- A haul rope on a greenhouse boom is kept tight by a compression spring. This part holds the spring's adjustable end on an M8 eye bolt and sets the tension.
- Datum: the face on which the spring's end bears.
- Spring: 40 mm outside, 31 mm inside, 4.5 mm wire; 75 mm long at its working 400 N, 8 N per mm, solid at 54 mm. It must never close solid.
- The fixed seat at the far end has a 34 mm guide that points toward this one.
- The eye bolt, of stainless steel A2, runs through on the spring's axis. An M8 nut locks the setting from behind.
- A steel web runs alongside, its face 26.5 mm from the axis. The part must stay clear of it in every position.
- Adjusted with a hand tool, outdoors-wet conditions, 20 a year.

Setting the rope means moving this seat along the bolt under 400 N, so the seat is its own nut. It is turned from hexagon bar. The flange keeps its flats, 41 mm across and 8 mm thick, which covers the 40 mm spring and takes a spanner. Its corners reach 23.7 mm from the axis and pass the web by 2.8 mm.

The M8 thread is 16 mm long, twice the bolt's diameter, and is tapped from the flange's side. Beyond it the bore opens to 8.5 mm, so the tap has a short way and the bolt runs free.

A 30 mm spigot guides the coils with 0.5 mm of play all round. It is 34 mm long, so it meets the opposite guide when the spring is at 68 mm, well before the coils close at 54. Bare 6061 stands the wet by itself, but on the stainless bolt a wet thread corrodes and can seize. So the bolt's thread gets anti-seize paste at assembly, and again whenever the rope is set.

The model, in FreeCAD:

```python
"""Tension seat. The spring's other seat: a spanner screws it along the eye bolt, and a nut locks it."""

import math

import FreeCAD as App
import Part
from FreeCAD import Vector

SEAT_SPIGOT = 30
SEAT_L = 34
SEAT_BORE = 8.5
SEAT_FLATS, SEAT_NUT_T, SEAT_THREAD = 41, 8, 16


def disc(d, z0, z1):
    return Part.makeCylinder(d / 2, z1 - z0, Vector(0, 0, z0))


def hexagon(flats, z0, z1):
    r = flats / 2 / math.cos(math.pi / 6)
    angles = [math.radians(60 * i) for i in range(6)]
    points = [Vector(r * math.cos(a), r * math.sin(a), z0) for a in angles]
    outline = Part.makePolygon(points + [points[0]])
    return Part.Face(outline).extrude(Vector(0, 0, z1 - z0))


def ease(part, size, *rings):
    """Chamfers the round edges named by diameter and height."""
    circles = [e for e in part.Edges if isinstance(e.Curve, Part.Circle)]
    edges = [e for e in circles if any(abs(2 * e.Curve.Radius - d) < 1e-3 and abs(e.Curve.Center.z - z) < 1e-3 for d, z in rings)]
    return part.makeChamfer(size, edges)


seat = hexagon(SEAT_FLATS, -SEAT_NUT_T, 0)
seat = seat.fuse(disc(SEAT_SPIGOT, 0, SEAT_L)).removeSplitter()
seat = seat.cut(disc(8, -SEAT_NUT_T, SEAT_L))
seat = seat.cut(disc(SEAT_BORE, SEAT_THREAD - SEAT_NUT_T, SEAT_L))
seat = ease(seat, 1, (SEAT_SPIGOT, SEAT_L))

result = seat
Part.show(result)
```
